- Sits inside a drone's arm tube, where it keeps water in the arm from reaching the electronics. It also grips the cable, so that folding the arm doesn't tug on the plugs.
- Tube: 30 mm bore, smooth.
- Cable: two 4 mm wires and a 2.4 mm lead, twisted together in a round abrasion sleeve 9.5 mm across, in the tube's middle. The sleeve ends at the seal's inner face; from there the insulated wires run on without it to their plugs. Its plugs, 15.6 x 8.1 mm, are already on when the seal is fitted.
- Position, measured from the frame's centre: two 4.1 mm cross holes in the tube end at 128 mm. The seal must lie outboard of them, and is pushed in by hand from the tube's inner end at 78 mm.
- A coil in the cable beyond takes up the folding, so the pull is light.
- Damp, -10 to 40 °C. Number needed: 1,600 a year.

The plugs are bigger than the cable, so a closed ring could hardly be threaded on. I slit the ring on one side with a 0.4 mm gap and lay it round the sleeve.

The ring is 31.2 mm across for a 30 mm bore. Pushing it in takes 1.2 mm off its diameter, which shuts the slit and presses the 9.5 mm hole onto the cable. One squeeze thus seals the tube round the sleeve and gives the grip, with no clip or tie.

The ring can't shut the gaps inside the sleeve: the wires fill only 30 of its 71 mm², and water can run between them to the electronics. So the last 10 mm of the sleeve are filled round the wires with neutral-cure silicone, worked in between them and wiped flush at 9.5 mm, and the ring is laid on this filled end. Silicone sets by some 2 mm a day from its open end, so the harness is filled a week before it is threaded. The filling belongs to the harness, and the model below holds only the ring.

At 4 mm thick it can be pushed to 130 mm from the frame's centre and lies there up to 134 mm, past the cross holes. The shape is flat, so it is stamped from EPDM sheet with a steel-rule die, slit included. The die parts the rubber there without taking any out, so the 0.4 mm gap as drawn becomes a plain cut, which serves as well. It is a splash seal: water under pressure would find the slit.

The part in CadQuery (millimetres):

```python
"""Harness seal."""

import cadquery as cq

TUBE_D = 35
ROOT_WALL = 2.5
HARNESS_D, HARNESS_SEAL_T, SLIT_W = 9.5, 4, 0.4  # the harness's sleeve is filled with silicone where the ring grips it


def slit_ring(d, t):
    """A rubber ring that is laid round the harness once this has been threaded with its plugs on."""
    slit = cq.Workplane("XY").box(d, SLIT_W, t, centered=(False, True, False))
    return cq.Workplane("XY").circle(d / 2).circle(HARNESS_D / 2).extrude(t).cut(slit)


def make_harness_seal():
    """Shuts the root tube, and grips the harness so that folding doesn't pull on its plugs.

    z runs outward along the tube; z = 0 is the seal's inner face, 130 mm from the frame's centre.
    """
    return slit_ring(TUBE_D - 2 * ROOT_WALL + 1.2, HARNESS_SEAL_T)


result = make_harness_seal()
```
